The rear skirts of a cleaning robot need a fixing point near the tail, below the steel base plate. One is needed on each side, and one design should serve both.

- Datum: the axis of the skirt's M6 screw, which comes in horizontally from the side.
- The base plate's underside is 45.7 mm above this axis. The plate is 6.35 mm thick and may be slotted.
- The skirt bears on the fixing point's outer face with a steel flange 16 mm in diameter.
- The screw must hold without a loose nut, since nobody can reach behind.
- Someone may lean on the skirt with 250 N, all of it sideways at this screw.
- Splashed with water and detergent.
- Quantity: 3,000 a year.

A flat lug does the job, laser cut from 6.35 mm S235 and welded under the base plate. The thickness serves two ends. It gives an M6 thread about six turns, so the hole is tapped and no nut is needed. It also carries the bending: 250 × 45.7 = 11,400 N mm over 24 × 6.35² / 6 = 161 mm³ makes 71 MPa, well below the steel's 235 MPa.

The lug is 24 mm wide, so the skirt's 16 mm flange sits wholly on it. It ends 12 mm below the screw with corners rounded to 6 mm.

A tenon 10 mm long at one side of the top enters a slot in the plate and locates the lug for welding. The outline is flat and has no handed features, so the same piece fits left and right. It is powder coated with the frame.

The model, in OpenSCAD:

```openscad
// Tail tab.

$fn = 96;

FLOOR = 6.35;  // stock gauge
WAIST_Z = 232;
TAIL_SCREW = [104, 180];
BASE_LOW = WAIST_Z - FLOOR;
TENON = 4;

half = 12;
corner_r = 6;
top = BASE_LOW - TAIL_SCREW[1];
t = FLOOR;
hole = 6;
tenon_span = [-12, -2];

module figure() {
    hull() {
        for (s = [1, -1])
            translate([s * (half - corner_r), corner_r - half])
                circle(r = corner_r);
        translate([-half, 0])
            square([2 * half, top]);
    }
}

module tenon() {
    translate([tenon_span[0], top - TENON])
        square([tenon_span[1] - tenon_span[0], 2 * TENON]);
}

// (y, z), heights toward the left
rotate([90, 0, 90])
    linear_extrude(height = t, center = true)
        difference() {
            union() {
                figure();
                tenon();
            }
            circle(d = hole);
        }
```
